On a fermenter's lid this connector leads air from a hose into a 6 mm pipe, at up to 3 L/min and 0.3 bar. The pipe can only be fitted from below, through a gland, and then stands 16 mm above the gland's flat top, on which the connector rests; a 5.5 × 2 mm O-ring is to seal it, and it must come off again for cleaning. The air enters from the side through a welded hose nozzle with a 5 mm root and a 2 mm bore, on which hoses are pushed and pulled with about 22 N, a bearing housing begins 12 mm from the pipe's axis, steam reaches 121 °C, and the yearly number is 200.

Since the pipe comes up through its gland, nothing wider can be fixed to its end beforehand. The connector is therefore a cap that slides on afterwards, turned from 316L bar to 15 mm across. That leaves 4.5 mm to the bearing housing.

Its 6.2 mm bore is 18 mm deep, 2 mm more than the pipe needs, so the cap rests on the gland. A groove 9.2 mm across and 2.6 mm wide holds the O-ring: (9.2 − 6) / 2 = 1.6 mm for a 2 mm cord, a squeeze of a fifth.

Air pushes the cap up with only 0.03 × π × 3² = 0.8 N, but a hose is pulled with 22 N, so an M3 set screw grips the pipe. It sits 4.5 mm above the lower face, below the O-ring, where its thread can't leak air.

The nozzle sits 23 mm up, above the pipe's end, in a seat 5.1 mm wide and 2.5 mm deep, which locates it for welding. A 3 mm passage joins it to the bore.

CAD program (CadQuery, mm):

```python
"""Air head."""

import cadquery as cq

TUBE_D = 6
TUBE_PLAY = 0.2
POCKET_W = 1.6
POCKET_H = 2.6
AIR_HEAD_D, AIR_HEAD_H, AIR_HEAD_BORE, AIR_RING_Z, AIR_SCREW_Z, AIR_NOZZLE_Z = 15, 28, 18, 10, 4.5, 23
NOZZLE_BORE = 2
NOZZLE_SUNK = 2.5
NOZZLE_ROOT_D = 5


def rod(d, z0, z1):
    return cq.Workplane("XY").workplane(offset=z0).circle(d / 2).extrude(z1 - z0)


def radial(z, r=0):
    """A place on a round piece's side, with z pointing outward and y up."""
    return cq.Workplane("YZ", origin=(r, 0, z))


head = (
    rod(AIR_HEAD_D, 0, AIR_HEAD_H)
    .faces(">Z").edges().chamfer(1.5)
    .cut(rod(TUBE_D + TUBE_PLAY, 0, AIR_HEAD_BORE))
    .cut(rod(3, 0, AIR_NOZZLE_Z + 1.5))
    .cut(rod(TUBE_D + 2 * POCKET_W, AIR_RING_Z - POCKET_H / 2, AIR_RING_Z + POCKET_H / 2))
    .cut(radial(AIR_SCREW_Z).circle(3 / 2).extrude(AIR_HEAD_D))
    .cut(radial(AIR_NOZZLE_Z).circle(NOZZLE_BORE / 2).extrude(AIR_HEAD_D))
    .cut(
        radial(AIR_NOZZLE_Z, AIR_HEAD_D / 2 - NOZZLE_SUNK)
        .circle((NOZZLE_ROOT_D + 0.1) / 2)
        .extrude(AIR_HEAD_D)
    )
)

result = head
```
